A blower stands inside a housing under suction, and its outlet spout sticks out through the housing's side wall. Seal the gap round the spout.

Datum: the spout's centre on the wall's outer face. The spout is 20 mm wide and 19 mm high, and stands 4 mm out. The housing is lowered over the blower, so its opening is a slot: 20.6 mm wide, with its top 9.6 mm above the centre, and open downward to a rubber pad whose top is 12.5 mm below the centre. The robot's floor outside the wall lies 13.75 mm below the centre.

Inside there is up to 20 kPa less than outside. The blower runs at 40,000 rpm, and its vibration should not reach the wall. The seal goes on last, from outside. 200,000 a year.

The slot is needed for assembly, so the seal has to cover its leftover sides and the 3 mm below the spout. A flat foam frame does this once a strip backs it below the spout; it is pushed over the spout and bonded to the wall. Foam also lets the blower tremble without shaking the housing.

The hole is 19.2 by 18.2 mm, 0.4 mm under the spout on every side, so the foam grips it. The frame measures 30 by 25.25 mm outside. That leaves 4.7 mm of bonded width beside the slot. At 2 mm thick, it lets the spout stand clear by 2 mm.

Suction pulls the frame against the wall, which helps the bond beside and above the slot. Below the spout, the foam frame alone fails: its lower bar, 3.15 mm high, spans the 20.6 mm slot with no wall behind it. There 20 kPa pushes with about 1.1 N, and soft foam of some 0.3 MPa would bow in by about 6 mm and open the seal. It needs a stainless strip, 30 by 3 mm and 0.3 mm thick, bonded across the slot before the foam goes on, from 10 to 13 mm below the spout's centre. It bends only about 0.1 mm, and clears the spout by 0.5 mm and the floor by 0.75 mm. The strip is a piece of its own, which the product still lacks. The lead engineer is asked to have it drawn, and added to the parts list and to the assembly just before this frame; until then, the frame should not go into production. The model here holds only the foam, which is cut flat and yields to the strip's thickness. The frame's lower edge ends 0.25 mm above the pad's top, to stay off the floor. That leaves a slit of about 5 mm² in the slot. The strip will cover this slit too, as it reaches 0.5 mm below the pad's top, but it will only touch the pad's edge; what still leaks there is to be tested.

A steel-rule die cuts hole and outline at once.

The model, in FreeCAD:

```python
"""Spout collar: the foam frame, as cut. The stainless strip that its lower bar needs behind it is a piece of its own, still to be drawn.

Seen from outside, x runs to the right along the wall and y runs up; z runs out from the wall's face.
The spout's centre lies at (77, 69.25, 0).
"""

import FreeCAD as App
import Part
from FreeCAD import Vector

roof_top = 55.5
blower_z = (56.75, 80.75)
spout_y = (67, 87)
spout_z = (blower_z[0] + 3, blower_z[0] + 22)


def box(x0, x1, y0, y1, z0, z1, r):
    b = Part.makeBox(x1 - x0, y1 - y0, z1 - z0, Vector(x0, y0, z0))
    upright = [e for e in b.Edges if abs(e.tangentAt(e.FirstParameter).z) > 0.9]
    return b.makeFillet(r, upright)


def grown(bounds, by):
    return bounds[0] - by, bounds[1] + by, bounds[2] - by, bounds[3] + by


collar_t = 2
collar_box, collar_hole = (spout_y[0] - 5, spout_y[1] + 5, roof_top + 1.5, blower_z[1] + 1.5), grown((*spout_y, *spout_z), -0.4)

result = box(*collar_box, 0, collar_t, 1).cut(box(*collar_hole, -1, 3, 1))
Part.show(result)
```
